We have a cross shaft on top of a lifting column. One end runs in a gearbox whose axis lies 86 mm above the head plate. The other end runs in a bought pillow block, 239 mm away, whose axis is only 43 mm above its own foot. Something has to make up the difference.

The pillow block's foot is 165 x 48 mm. Two M12 screws, 60.5 mm to each side of its middle, go down through slots in it, 20 mm long and 17 mm wide, into threads in the head plate. The chains press the bearing down with about 1.5 kN. The shaft must lie parallel to the plate, or the gearbox's hollow output is forced. There is free room round the foot, at least 10 mm on every side. Volume is 60 a year.

The height is what matters: 86 - 43 = 43 mm. An error of 0.1 mm would tilt the shaft by 0.1 mm over 239 mm, so a solid block faced on the ends of its height is safer than a welded stool.

I saw it from S235 bar and face it to 43 mm. It is 165 mm long, like the bearing's foot, and 50 mm wide, so the 48 mm foot rests on it fully. The pressure is about 0.2 N/mm², so strength decides nothing here.

Two plain 13.5 mm holes at ±60.5 mm let the long M12 screws clamp bearing, block and plate together. The block needs no threads of its own. The room to align the shaft before tightening is in the bearing's slots, which let it shift 4 mm each way across the shaft on top of the block.

The model, in FreeCAD:

```python
"""Bearing riser."""

import FreeCAD as App
import Part
from FreeCAD import Vector

CLEAR = {3: 3.4, 4: 4.5, 5: 5.5, 6: 6.6, 8: 9, 10: 11, 12: 13.5, 16: 18}


def grid(xs, ys):
    return [(x, y) for x in xs for y in ys]


def both(size):
    return (-size, size)


WORM_FOOT = 86
PILLOW_H = 43
PILLOW_L = 165
PILLOW_BOLTS = both(60.5)
RISER_W, RISER_H = 50, WORM_FOOT - PILLOW_H

part = Part.makeBox(PILLOW_L, RISER_W, RISER_H, Vector(-PILLOW_L / 2, -RISER_W / 2, 0))
for x, y in grid(PILLOW_BOLTS, [0]):
    part = part.cut(Part.makeCylinder(CLEAR[12] / 2, RISER_H + 2, Vector(x, y, -1)))

result = part
Part.show(result)
```
